Four brush rollers sit under a pool robot, each a rubber sleeve with blades on a rigid core. This is the core. Length between the hubs' discs: 123 mm. The sleeve is as long as that, has a relaxed bore of 59.8 and should sit on about 2% larger; inside it is a key 2 wide and 0.7 high, and two shallow channels, 5 wide, a quarter turn from the key. Each hub has a plug of 57.1 diameter, 12 long, tapering 0.6° a side, with three open slots at equal angles, 3.95 wide at the plug's tip and 3.5 at the disc. A jammed roller can see 4.2 N m from the hub to the sleeve. It runs flooded with pool water. Either end may go in first on the line. 80,000 a year.

Torque comes in at the hub's slots and goes out at the sleeve's key, so the tube is mostly a carrier for keys. I mould it in ASA, 61 outside, which stretches the sleeve by 2%, with a 2 mm wall at the ends.

Two cores form the bore and meet in the middle, each with 0.6° of taper. Both ends are therefore alike and fit the plugs. Three ribs, 3.2 wide and 2 high at the ends, go into the hub's slots. At 4.2 N m each takes 4.2 / (3 x 0.028) = 50 N over 12 of length, under 3 MPa.

Outside, a groove 2.2 wide and 1.5 deep takes the sleeve's key. It runs exactly over one of the ribs, so 2.5 mm of plastic remains under its middle, but at the tube's ends only 0.74 between its corners and the rib's roots. That rib's 50 N pulls one of these necks with about 34 N, or 34 / (12 x 0.74) = 4 MPa, a tenth of what ASA yields at. The ends taper by 0.8 to lead the rubber on. The gate is a quarter turn from the groove, so its scar lies in one of the sleeve's channels.

CAD program (build123d, mm):

```python
"""Roller tube. Its tapered ends lead the sleeve on, and a groove along it keys it."""

import math
from build123d import *

DRAFT = 1
FINE_DRAFT = 0.6
ROLLER_L = 123
TUBE_D = 61
TUBE_WALL = 2
FOOT = (Align.CENTER, Align.CENTER, Align.MIN)
CUT = Mode.SUBTRACT


def lean(height, draft=DRAFT):
    return height * math.tan(math.radians(draft))


def up(z, spots=((0, 0),)):
    return [Pos(x, y, z) for x, y in spots]


def down(z, spots=((0, 0),)):
    return [Pos(x, y, z) * Rot(180, 0, 0) for x, y in spots]


def turned(profile, mode=Mode.ADD):
    """A profile of (r, z) points revolved about Z; a third value rounds that corner."""
    with BuildSketch(Plane.XZ) as section:
        Polygon(*[point[:2] for point in profile], align=None)
        for r, z, radius in (point for point in profile if len(point) == 3):
            fillet(section.vertices().sort_by_distance((r, z))[0], radius)
    revolve(section.sketch, Axis.Z, mode=mode)


def tube_core(depth):
    """The bore from one end inward, with three ribs that key the tube to its hubs."""
    ends = []
    for z in (0, depth):
        with BuildSketch(Plane.XY.offset(z)) as section:
            less = lean(z, FINE_DRAFT)
            Circle(TUBE_D / 2 - TUBE_WALL - less)
            with PolarLocations(TUBE_D / 2 - TUBE_WALL, 3):
                Rectangle(4 + 2 * less, 3.2 + 2 * less, mode=CUT)
        ends.append(section.sketch)
    return loft(ends, ruled=True, mode=Mode.PRIVATE)


def tube_cores():
    return [place * tube_core(ROLLER_L / 2) for place in up(0) + down(ROLLER_L)]


with BuildPart() as tube:
    turned([(0, 0), (TUBE_D / 2 - 0.8, 0), (TUBE_D / 2, 2), (TUBE_D / 2, ROLLER_L - 2), (TUBE_D / 2 - 0.8, ROLLER_L), (0, ROLLER_L)])
    add(tube_cores(), mode=CUT)
    with Locations((TUBE_D / 2, 0)):
        Box(3, 2.2, ROLLER_L, align=FOOT, mode=CUT)

result = tube.part
```
